- The light ornament in the centre of a board's inlaid diamond, there for looks alone.
- Around it lies a black veneer diamond with diagonals of 110 and 52 mm. Its opening will be cut to whatever outline the ornament gets.
- In its middle sits a small black diamond, with diagonals of 28 and 14 mm, on the same centre and axes.
- Both neighbours are 0.6 mm thick. All are glued on one core and sanded level, without gaps.
- Dice and men slide over it, and a 0.3 mm scratch may not wear it through.
- 6,000 pieces a year.

A light figure between two black ones needs contrast and an outline of its own. I use oak veneer, 0.6 mm thick like its neighbours, so that all sand level and a 0.3 mm scratch stays within the wood.

The outline follows the diamond loosely, as a chain of hollow scallops 1.1 mm deep between pointed cusps. A small round knob ends each of the four corners. Overall it measures 69.6 x 35.6 mm.

That size leaves at least 7 mm of black round it. The opening for the small diamond, 28 x 14 mm, leaves about 8 mm of oak at the narrowest place. Neither ring is therefore fragile when the pieces are fitted together.

Laser cutting makes the cusps as easily as a straight edge, and the kerf is allowed for on both outlines.

CAD program (CadQuery, mm):

```python
"""Diamond figure."""

import cadquery as cq

VENEER = 0.6
HEART = (28, 14)
CUSPS, SCALLOP, KNOB = [(33.5, 1.5), (24, 5.5), (17.5, 8.5), (11.5, 11.5), (6, 14.5), (1.5, 16.5)], 1.1, 1.3


def diamond(length, width):
    return [(length / 2, 0), (0, width / 2), (-length / 2, 0), (0, -width / 2)]


def scalloped():
    x0, y0 = CUSPS[0]
    sides = [
        CUSPS,
        [(-x, y) for x, y in reversed(CUSPS)],
        [(-x, -y) for x, y in CUSPS],
        [(x, -y) for x, y in reversed(CUSPS)],
    ]
    outline = cq.Workplane("XY").moveTo(x0, -y0)
    for side in sides:
        outline = outline.sagittaArc(side[0], -KNOB)
        for cusp in side[1:]:
            outline = outline.sagittaArc(cusp, SCALLOP)
    return outline.close()


result = scalloped().polyline(diamond(*HEART)).close().extrude(VENEER)
```
